This piece closes the top of a steel column and carries a robot arm. The column's axis is the origin.

Requirements:
- Sit on a square steel tube, 152.4 mm outside, 4.8 mm wall. Its lower end has only a 50 mm hole, so nobody can work inside it.
- Take the arm's round base flange, 220 mm across. It has four M10 bolts on a 190 mm circle, at 45° to the tube's sides; they reach 17.5 mm below the seat.
- Locate the flange by two 8 mm dowels on the same circle, at ±90°, each held 10 mm deep.
- Bear a tilting moment of up to 400 N m without letting the flange rock.
- Stay within 150 mm of the axis on two opposite sides, where a cabinet and a welder stand.
- Workshop air. 80 pieces a year.

Since nobody can work inside the tube, nuts are out and the plate itself must hold the bolts. The four M10 holes are tapped right through. At 400 N m, two bolts 134 mm from the other pair pull with 400 / (2 × 0.134) = 1.5 kN each, which is light for M10.

The plate is S235, cut by laser and welded to the column. Welding warps it, so the seat is ground flat afterwards, and the dowel holes are reamed only then. The M10 holes are drilled and tapped before welding: they reach 67.2 + 5 = 72.2 mm from the tube's middle planes, and its wall begins at 71.4 mm, so a tap sent through later would cut into the wall. After grinding, a bottoming tap, stopped 19 mm below the seat, clears their threads. Its finished thickness is 19.6 mm, which leaves 2.1 mm beyond the bolts' ends.

It is 230 mm square: 5 mm more than the flange on each side, and 35 mm clear of cabinet and welder. The corners have a 20 mm radius. The dowel holes are blind and reamed 0.02 mm under size, so the pins stay in the plate when the arm is lifted off.

The part in build123d (millimetres):

```python
"""Top plate."""

from types import SimpleNamespace
from build123d import *

class Dims(SimpleNamespace):
    """The named sizes of one piece."""
    __eq__, __hash__ = object.__eq__, object.__hash__


DOWEL_FIT = 0.02  # a dowel's hole is reamed so much under size in one piece, and so much over in the other
MOUNT = Dims(d=220, t=14, offset=22, circle=190, bolt=(10, 30), seat=(18, 12.5), dowel=(8, 20), slot=1.5)  # one dowel has a slot
TOP_PLATE = Dims(w=230, t=19.6, corner=20)


def half_section(*corners):
    """The half section of a round piece, from corners (diameter, z) or (diameter, z, chamfer)."""
    points, outline = [Vector(c[0] / 2, 0, c[1]) for c in corners], []
    for i, (corner, here) in enumerate(zip(corners, points)):
        beside = points[i - 1], points[(i + 1) % len(points)]
        outline += [here + (p - here).normalized() * corner[2] for p in beside] if len(corner) > 2 else [here]
    return Face(Wire.make_polygon(outline))


def circle_of(count, circle, z=0.0, start=0.0, under=False):
    """Places on a bolt circle; their z points up, or down if the screws come from under."""
    return [Rot(0, 0, start + 360 * i / count) * Pos(circle / 2, 0, z) * Rot(180 * under, 0, 0) for i in range(count)]


def cut_holes(places, *corners):
    """Cuts a hole of this half section at each place, against the place's z."""
    tool = Solid.revolve(half_section(*corners), 360, Axis.Z)
    add([place * tool for place in places], mode=Mode.SUBTRACT)


def drill(places, d, depth, above=0.0):
    cut_holes(places, (0, above), (d, above), (d, -depth), (0, -depth))


def drill_blind(places, d, depth):
    cut_holes(places, (0, 0), (d, 0), (d, -depth), (0, -depth - 0.3 * d))


def mount_bolts(z, x=MOUNT.offset):
    return [Pos(x, 0, 0) * p for p in circle_of(4, MOUNT.circle, z, start=45)]


def mount_dowels(z, x=MOUNT.offset):
    return [Pos(x, 0, 0) * p for p in circle_of(2, MOUNT.circle, z, start=90)]


with BuildPart() as plate:
    with BuildSketch():
        RectangleRounded(TOP_PLATE.w, TOP_PLATE.w, TOP_PLATE.corner)
    extrude(amount=-TOP_PLATE.t)
    drill(mount_bolts(0, 0), MOUNT.bolt[0], TOP_PLATE.t)
    drill_blind(mount_dowels(0, 0), MOUNT.dowel[0] - DOWEL_FIT, MOUNT.dowel[1] / 2)

result = plate.part
```
